A removable cover is needed for the top of a robot's chassis, which also carries four 20 mm square posts of a crate rack, about 250 N in all. From the front face, the ground and the centre plane, the side walls are 284 apart outside and end 872 back. Their 40 mm inward flanges lie at 183 up, then from 385 back climb forward toward 233 at 180 back; over the last 64 mm of the slope they give way to a 38 mm wide crossbar between the walls, level with them. At 180 back, upright returns face rearward, leaving a 164 mm opening between them. M4 threads wait 111 out at 470, 650 and 825 back, 111 out on the slope at 40 and 140 from its top, and in the returns 94 and 128 out, 251 up. The posts stand 130 out at 560 and 855 back, each above an 11 mm flange hole. A cable with little slack runs from the chassis's rear wall to an emergency stop button on the rack. Water drips on the cover; 30 a year.

I use one 2 mm sheet of 5052 aluminium, laser-cut, bent and powder-coated. It does not have to carry the crate by itself, because each post stands right above a side flange.

The sheet runs flat to 385 mm, then bends up 13.7° along the slope. At the top it divides. Two tabs, 60 mm wide, turn upright against the returns and take two screws each. Between them a 160 mm tongue runs on for 22 mm through the opening. It keeps rising, so water that lands on it runs back out.

M5 screws hold the posts from below through 5.5 mm holes, and their heads sit in the 11 mm flange holes. Posts and deck therefore come off as one piece when the stop button's cable is off its terminals and out of its box, and the 14 M4 screws are out. Those have 5 mm holes, which gives some room for a bent sheet on bent walls.

The part in CadQuery (millimetres):

```python
"""Deck."""

import math
import cadquery as cq

SIDES = (-1, 1)
CLEAR = {2.5: 2.9, 3: 3.4, 4: 4.5, 5: 5.5, 6: 6.6, 10: 11}
PANEL_HOLE = 5  # M4 across bends


def pairs(points):
    """Each point on the left and on the right."""
    return [(s * x, y) for x, y in points for s in SIDES]


HALF = 142
DECK_Z = 185
RAMP_Z = 235
TOWER_DEPTH = 180
RAMP_END = 385
CHASSIS_LENGTH = 872
WIDE_RETURN = 60
DECK_T = 2
RAMP = math.atan2(RAMP_Z - DECK_Z, RAMP_END - TOWER_DEPTH)
ON_RAMP = cq.Plane(origin=(0, TOWER_DEPTH, RAMP_Z), xDir=(1, 0, 0), normal=(0, math.sin(RAMP), math.cos(RAMP)))
DECK_SCREW_X = 111
BEARER = (21, 59)
DECK_SCREWS = pairs([(DECK_SCREW_X, y) for y in (470, 650, 825)])
RAMP_SCREWS = pairs([(DECK_SCREW_X, y) for y in (140, sum(BEARER) / 2)])
DECK_TONGUE, DECK_TAB_TOP = 22, 259
DECK_TAB_SCREWS = pairs([(x, DECK_TAB_TOP - 8) for x in (94, 128)])
RACK_X = 130
RACK_YS = (560, 855)
POST_SCREWS = pairs([(RACK_X, y) for y in RACK_YS])


def outline(points):
    """A sketch through corners (x, y), or (x, y, radius) where they are rounded."""
    corners = [p[:2] for p in points]
    sketch = cq.Sketch().polygon(corners + corners[:1])
    for x, y, radius in (p for p in points if len(p) == 3):
        sketch = sketch.vertices(cq.selectors.NearestToPointSelector((x, y, 0))).fillet(radius).reset()
    return sketch


def folded(line, t):
    """Section of a sheet that lies left of the line, with an inside radius of one thickness at each bend."""
    ways = [(cq.Vector(*b) - cq.Vector(*a)).normalized() for a, b in zip(line, line[1:])]
    near, far = [], []
    for k, point in enumerate(line):
        a, b = ways[max(k - 1, 0)], ways[min(k, len(ways) - 1)]
        other = cq.Vector(*point) + cq.Vector(-a.y - b.y, a.x + b.x) * (t / (1 + a.dot(b)))
        radii = ((), ()) if k in (0, len(line) - 1) else ((2 * t,), (t,)) if a.cross(b).z > 0 else ((t,), (2 * t,))
        near.append((*point, *radii[0]))
        far.append((other.x, other.y, *radii[1]))
    return outline(near + far[::-1])


def on_ramp(along):
    """(y, z) of a point on the slanted face."""
    point = ON_RAMP.toWorldCoords((0, along, 0))
    return point.y, point.z


run, tongue, y = [(CHASSIS_LENGTH, DECK_Z), (RAMP_END, DECK_Z)], HALF - WIDE_RETURN - 2, TOWER_DEPTH + DECK_T
middle = folded([*run, on_ramp(-DECK_TONGUE)], DECK_T)
relief = folded([*run, on_ramp(7)], DECK_T)
tab = folded([*run, (y, RAMP_Z - DECK_T * math.tan(RAMP)), (y, DECK_TAB_TOP)], DECK_T)

part = cq.Workplane("YZ").placeSketch(middle).extrude(tongue, both=True)
for s in SIDES:
    part = part.union(cq.Workplane("YZ", origin=(s * tongue, 0, 0)).placeSketch(relief).extrude(s * DECK_T))
    part = part.union(
        cq.Workplane("YZ", origin=(s * (tongue + DECK_T), 0, 0))
        .placeSketch(tab)
        .extrude(s * (HALF - tongue - DECK_T))
    )

for plane, screws in (
    (cq.Workplane("XY", origin=(0, 0, DECK_Z + 1)), DECK_SCREWS),
    (cq.Workplane(ON_RAMP).workplane(offset=1), RAMP_SCREWS),
    (cq.Workplane("XY", origin=(0, 0, 0)).transformed(rotate=(-90, 0, 0), offset=(0, y + 1, 0)), [(x, -z) for x, z in DECK_TAB_SCREWS]),
):
    part = part.cut(plane.pushPoints(screws).circle(PANEL_HOLE / 2).extrude(-4))

part = part.cut(
    cq.Workplane("XY", origin=(0, 0, DECK_Z - DECK_T))
    .pushPoints(POST_SCREWS)
    .circle(CLEAR[5] / 2)
    .extrude(3)
)

result = part
```
